An omni wheel of 29 mm radius has two rows of five free rollers. Each row is two halves closed over the roller pins. This is the half facing away from the other row. Datum: the joint face, with z outward along the axle.

- Five steel pins, 2.5 x 24 mm, lie in the joint face, tangent at radius 22.5, 72 degrees apart. Each half takes half of every pin.
- Rollers are barrels, 13 mm across and 18 long, on cores 18.5 long.
- Five 2.2 x 7 mm thread-forming screws, heads 4 x 1.6, go in from outside at radius 23.4, midway between rollers. The other half is 5.5 mm thick there.
- A round hub part up to 12.6 mm across enters from outside. On the inner row it is the coupling's collar, 12.5 mm across, which reaches the joint face. On the outer row it is a cap with a 12.6 mm spigot, 2.1 mm long; its 15 mm flange bears on the outer face, and the hub screw clamps the wheel through it. The other half takes the drive torque.
- On the inner row, fixed parts begin 8 mm from the joint face.
- One roller may carry 22 N.
- 6,000 a year.

Five pockets, pin seats and screw seats in one small part, at 6,000 a year, point to injection moulding. Glass-filled nylon keeps the pin seats stiff. With 11 N on each end of a pin and 2.5 mm of seat length, the pressure is only 1.8 MPa.

The star is 5.5 mm thick and 28.2 mm in radius, so its rounded rim stays 0.8 mm inside the rolling circle. Pockets leave 0.5 mm around the rollers and open outward with 1 degree of draft. Hollows 3.5 mm deep from the joint face leave a 2 mm outer skin, with 1.4 mm ribs running out to the roller pockets.

Screw heads sit in pockets on a seat at z = 2.2. That puts 4.8 mm of screw into the other half without breaking through, and the heads stay below the surface. The 12.8 mm bore is round because no torque passes here, so the star fits in any of five positions. A shallow crescent lies under each roller on the outer face, and thins the skin there to about 1.5 mm.

The part in CadQuery (millimetres):

```python
"""Front star. Its bore is round, so it closes a row in any of its five positions."""

from math import cos, radians, sin, tan
import cadquery as cq

WHEEL_R = 29
ROLLERS = 5
ROLLER_D = 13
TREAD_L = 18
ROLLER_R = WHEEL_R - ROLLER_D / 2
PIN_D, PIN_L = 2.5, 24
STAR_R, STAR_T, STAR_WALL, STAR_RIB, DRAFT = 28.2, 5.5, 2, 1.4, 1
POCKET_GAP, POCKET_CORNER_R, STAR_ROOT_R = 0.5, 0.8, 0.6
STAR_SCREW_R, STAR_HEAD_D, STAR_SEAT_Z = 23.4, 4.5, 2.2
STAR_CLEAR_D = 2.4
SCOOP_X, SCOOP_R, SCOOP_ANGLE = 23.3, 11, 25  # the crescent under each roller
FRONT_HUB_D = 15.6
RECESS_D = 12.8  # takes the coupling's collar in the inner row, and the cap in the outer


def star_hollows(hub_d):
    """Five hollows between ribs, open to the parting face, that keep a star's wall even."""
    plan = (
        cq.Sketch()
        .circle(ROLLER_R - 2 * STAR_WALL)
        .parray(2 * ROLLER_R, 0, 360, ROLLERS)
        .circle(WHEEL_R + POCKET_GAP + STAR_WALL, mode="s")
        .reset()
        .circle(hub_d / 2, mode="s")
        .parray(ROLLER_R / 2, 0, 360, ROLLERS)
        .rect(ROLLER_R, STAR_RIB, mode="s")
        .reset()
    )
    return (
        cq.Workplane("XY")
        .placeSketch(plan)
        .extrude(STAR_T - STAR_WALL, taper=DRAFT)
        .edges("not <Z")
        .fillet(STAR_ROOT_R)
    )


def star_blank(hub_d):
    """Half a row of the wheel, from its parting face at z = 0: five arms with a round rim, between roller pockets."""
    star = (
        cq.Workplane("XZ")
        .moveTo(0, 0)
        .lineTo(STAR_R, 0)
        .threePointArc(
            (STAR_R - STAR_T + STAR_T * cos(radians(45)), STAR_T * sin(radians(45))),
            (STAR_R - STAR_T, STAR_T),
        )
        .lineTo(0, STAR_T)
        .close()
        .revolve(360, (0, 0), (0, 1))
    )
    plan = (
        cq.Sketch()
        .push([(2 * ROLLER_R, 0)])
        .circle(WHEEL_R + POCKET_GAP)
        .reset()
        .rect(2 * WHEEL_R + 4, TREAD_L + 2 * POCKET_GAP, mode="i")
        .reset()
        .vertices("<X")
        .fillet(POCKET_CORNER_R)
        .reset()
    )
    pocket = cq.Workplane("XY").placeSketch(plan).extrude(STAR_T + 1, taper=-DRAFT)
    pin_seat = (
        cq.Workplane("XZ")
        .center(ROLLER_R, 0)
        .circle(PIN_D / 2)
        .extrude((PIN_L + 0.4) / 2, both=True)
    )
    for i in range(ROLLERS):
        star = star.cut(pocket.rotate((0, 0, 0), (0, 0, 1), i * 360 / ROLLERS))
    star = star.cut(star_hollows(hub_d))
    for i in range(ROLLERS):
        star = star.cut(pin_seat.rotate((0, 0, 0), (0, 0, 1), i * 360 / ROLLERS))
    return star


recess = cq.Workplane("XY").circle(RECESS_D / 2).extrude(STAR_T, taper=-DRAFT)
star = star_blank(FRONT_HUB_D).cut(recess)

scoop_h = SCOOP_R * tan(radians(SCOOP_ANGLE))
scoop = cq.Workplane(
    obj=cq.Solid.makeCone(0, SCOOP_R, scoop_h, cq.Vector(SCOOP_X, 0, STAR_T - scoop_h))
)
for i in range(ROLLERS):
    star = star.cut(scoop.rotate((0, 0, 0), (0, 0, 1), i * 360 / ROLLERS))

screw_heads = (
    cq.Workplane("XY", origin=(0, 0, STAR_SEAT_Z))
    .polarArray(STAR_SCREW_R, 180, 360, ROLLERS)
    .circle(STAR_HEAD_D / 2)
    .extrude(STAR_T, taper=-DRAFT)
)
screw_holes = (
    cq.Workplane("XY")
    .polarArray(STAR_SCREW_R, 180, 360, ROLLERS)
    .circle(STAR_CLEAR_D / 2)
    .extrude(STAR_T)
)

result = star.cut(screw_heads).cut(screw_holes)
```
